- Job: the coloured front half of an astronaut toy's belt, with a round buckle that frames the power button.
- Datum: x from the body's middle, y rearward from the side seam, z above the hip axis, mm.
- Waist beneath: a smooth oval, at z 29 55.4 wide and reaching y -23.2. It has two 2.74 holes along y at (±15, 27.5).
- Power button: 10 across, on x 0, z 29. Its face rests at y -26.4, moves in by 0.25 and has 0.35 of play outward.
- Rear belt: meets this one at y 0 on both sides, between z 20.5 and 28.5.
- Handling: children pick at its edges; it carries no other load.
- Indoor toy, 200,000 a year.

The belt is a visible skin in its own colour, so a separate ABS moulding saves painting the torso. It follows the waist with a 0.1 gap and stands 1.7 off it, which leaves a 1.6 wall.

The band is about 8 high. It arches from the side joints up to the button, so the buckle sits in its middle. Two 2.6 pegs enter the waist's holes and fix its position; glue keeps the edges down.

The buckle is 14 across with a 10.5 bore, over 0.2 clear of the button all round. Its face lies at y -25.7, so the button stands 0.7 proud and is still 0.45 proud when fully pressed. Two upright lines, 0.6 wide and 0.4 deep, mark the strap at x ±19. Pegs, bore and lines all run along y, so the mould opens straight.

CAD program (FreeCAD, mm):

```python
"""Belt front."""

import math
import FreeCAD as App
import Part
from FreeCAD import Vector

SKIN_DRAFT = 1.5
DRAFT = 0.7
SEAM = 0.04  # each half ends this short of the middle
PLAY = 0.2
LINE_W, LINE_DEPTH, LINE_DRAFT = 0.5, 0.4, 0.5  # panel lines
REACH = 36
WAIST = [(13, -27, 27, -21.5, 19.5, 0.78, 0.78), (16.5, -30, 30, -24.3, 21.3, 0.78, 0.78), (20, -27.7, 27.7, -22.6, 19.4, 0.78, 0.78),
         (29, -27.7, 27.7, -23.2, 19.4, 0.78, 0.78), (38, -28.3, 28.3, -23.4, 19.6, 0.78, 0.78), (50, -28.3, 28.3, -22.5, 18.6, 0.78, 0.78)]
POWER_Z = 29
POWER_R = 5
BELT_T, BELT_W, BELT_DROP, BUCKLE_R, BUCKLE_Y, BELT_PEG = 1.7, 8.6, 5, 7, -25.7, (15, 27.5, 1.3)
BELT_LINE_X, BELT_PEG_L = 19, 2.6


def slope(degrees):
    return math.tan(math.radians(degrees))


def oblong(centre, width, height, radius=0):
    return [(centre[0] + i * width / 2, centre[1] + j * height / 2, radius) for i, j in ((-1, -1), (1, -1), (1, 1), (-1, 1))]


def outline(station, corners, grow=0):
    """A closed wire through corners (x, z, radius), grown all round."""
    flat = [Vector(c[0], c[1], 0) for c in corners]
    way = math.copysign(1, sum(a.cross(b).z for a, b in zip(flat, flat[1:] + flat[:1])))
    turns = []
    for k, corner in enumerate(corners):
        into = (flat[k] - flat[k - 1]).normalize()
        out = (flat[(k + 1) % len(flat)] - flat[k]).normalize()
        bend = math.atan2(into.cross(out).z, into.dot(out))
        mitre = Vector(into.y + out.y, -into.x - out.x, 0).normalize() * (1 / math.cos(bend / 2))
        tip, radius = flat[k] + mitre * (grow * way), (*corner, 0)[2]
        radius = radius and max(radius + grow * way * math.copysign(1, bend), 0.2)
        run = radius * math.tan(abs(bend) / 2)
        middle = tip - mitre * math.copysign(radius * (1 - math.cos(bend / 2)), bend)
        turns.append([Vector(p.x, station, p.y) for p in (tip - into * run, middle, tip + out * run)])
    edges = []
    for turn, following in zip(turns, turns[1:] + turns[:1]):
        if (turn[0] - turn[2]).Length > 1e-6:
            edges.append(Part.Arc(*turn).toShape())
        edges.append(Part.LineSegment(turn[2], following[0]).toShape())
    return Part.Wire(edges)


def slab(corners, start, end, draft=DRAFT):
    """An outline extruded from start to end; it widens by the draft on the way."""
    return Part.makeLoft([outline(s, corners, abs(s - start) * slope(draft)) for s in (start, end)], True, True)


def section(station, u0, u1, v0, v1, k0, k1, crown):
    """Two smooth arches that meet in the parting plane and lean away from it by the draft."""
    top, edges = u0 + (u1 - u0) * crown, []
    for high in (v0, v1):
        a, b = u0 + slope(SKIN_DRAFT) * k0 * abs(high), u1 - slope(SKIN_DRAFT) * k1 * abs(high)
        poles = [(u0, 0), (a, k0 * high), (top + k0 * (a - top), high), (top + k1 * (b - top), high), (b, k1 * high), (u1, 0)]
        curve = Part.BSplineCurve()
        curve.buildFromPolesMultsKnots([Vector(x, y, station) for x, y in poles[::1 if high > 0 else -1]],
                                       [4, 2, 4], [0.0, 0.5, 1.0], False, 3)
        edges.append(curve.toShape())
    return Part.Wire(edges)


def even(rows, count):
    """Rows at even steps, on curves that pass through the given ones and never overshoot them."""
    steps = [math.hypot(b[0] - a[0], max(abs(v - u) for u, v in zip(a[1:5], b[1:5]))) for a, b in zip(rows, rows[1:])]
    rates = [[(v - u) / h for u, v in zip(a, b)] for a, b, h in zip(rows, rows[1:], steps)]
    slopes = [rates[0], *([2 * p * q / (p + q) if p * q > 0 else 0 for p, q in zip(a, b)] for a, b in zip(rates, rates[1:])), rates[-1]]
    out = []
    for i in range(count):
        s, k = i * sum(steps) / (count - 1), 0
        while k < len(steps) - 1 and s > steps[k]:
            s, k = s - steps[k], k + 1
        t, h = s / steps[k], steps[k]
        out.append([(1 + 2 * t) * (1 - t) ** 2 * a + t * (1 - t) ** 2 * h * p + t * t * (3 - 2 * t) * b + t * t * (t - 1) * h * q
                    for a, b, p, q in zip(rows[k], rows[k + 1], slopes[k], slopes[k + 1])])
    return out


def sculpt(rows, inset=0, count=14):
    """A smooth solid through rows. With inset it is the room that a ball of that radius leaves inside; a negative one grows it."""
    rows = [(*r, 0.5)[:8] for r in rows]
    if inset:
        fine, depth, way = even(rows, 600), abs(inset), math.copysign(1, inset)
        rows = []
        for row in even([r for r in fine if fine[0][0] + depth <= r[0] <= fine[-1][0] - depth], 40):
            near = [(r, math.sqrt(depth ** 2 - (r[0] - row[0]) ** 2)) for r in fine if abs(r[0] - row[0]) < depth]
            rows.append([row[0], *(s * max(s * r[i] + d for r, d in near) for i, s in zip(range(1, 5), (way, -way, way, -way))), *row[5:]])
    return Part.makeLoft([section(*r) for r in even(rows, count)], True, False, False, 8)


def scored(body, floor, *lines):
    """The body less its panel lines: cuts along the pull that end on a floor just under its skin."""
    for line in lines:
        body = body.cut(line.cut(floor))
    return body


def depth_at(body, x, z):
    """Where a line along the pull leaves the body at the front."""
    line = Part.makeLine(Vector(x, 0, z), Vector(x, -REACH, z))
    return min(v.Y for v in body.common(line).Vertexes)


def waist(inset=0):
    return sculpt(WAIST, inset, 18)


def belt():
    """A band that arches up to the buckle."""
    edge = lambda z: [(-32, z - BELT_DROP), (-22, z - BELT_DROP + 0.6, 30), (0, z + 1.4, 40), (22, z - BELT_DROP + 0.6, 30),
                      (32, z - BELT_DROP)]
    band = slab(edge(POWER_Z - BELT_W / 2 + 0.6) + edge(POWER_Z + BELT_W / 2)[::-1], -SEAM, -REACH, -DRAFT)
    strap = waist(-BELT_T).common(band)
    strap = scored(strap, waist(LINE_DEPTH - BELT_T),
                   *(slab(oblong((s * BELT_LINE_X, POWER_Z), LINE_W, 24), -15, -28, LINE_DRAFT) for s in (-1, 1)))

    buckle = Part.makeCone(BUCKLE_R + 0.3, BUCKLE_R, -15 - BUCKLE_Y, Vector(0, -15, POWER_Z), Vector(0, -1, 0))
    buckle = buckle.makeFillet(0.8, [e for e in buckle.Edges if abs(e.CenterOfMass.y - BUCKLE_Y) < 0.01])
    strap = strap.fuse(buckle).cut(waist(-0.1))

    window = Part.makeCone(POWER_R + PLAY, POWER_R + PLAY + 7 * slope(DRAFT), 7, Vector(0, -21, POWER_Z), Vector(0, -1, 0))
    return strap.cut(window).multiFuse(belt_pegs()).removeSplitter()


def belt_pegs():
    x, z, radius = BELT_PEG
    skin = depth_at(waist(), x, z)
    return [Part.makeCylinder(radius, BELT_PEG_L + 0.8, Vector(s * x, skin + BELT_PEG_L, z), Vector(0, -1, 0)) for s in (-1, 1)]


result = belt()
Part.show(result)
```
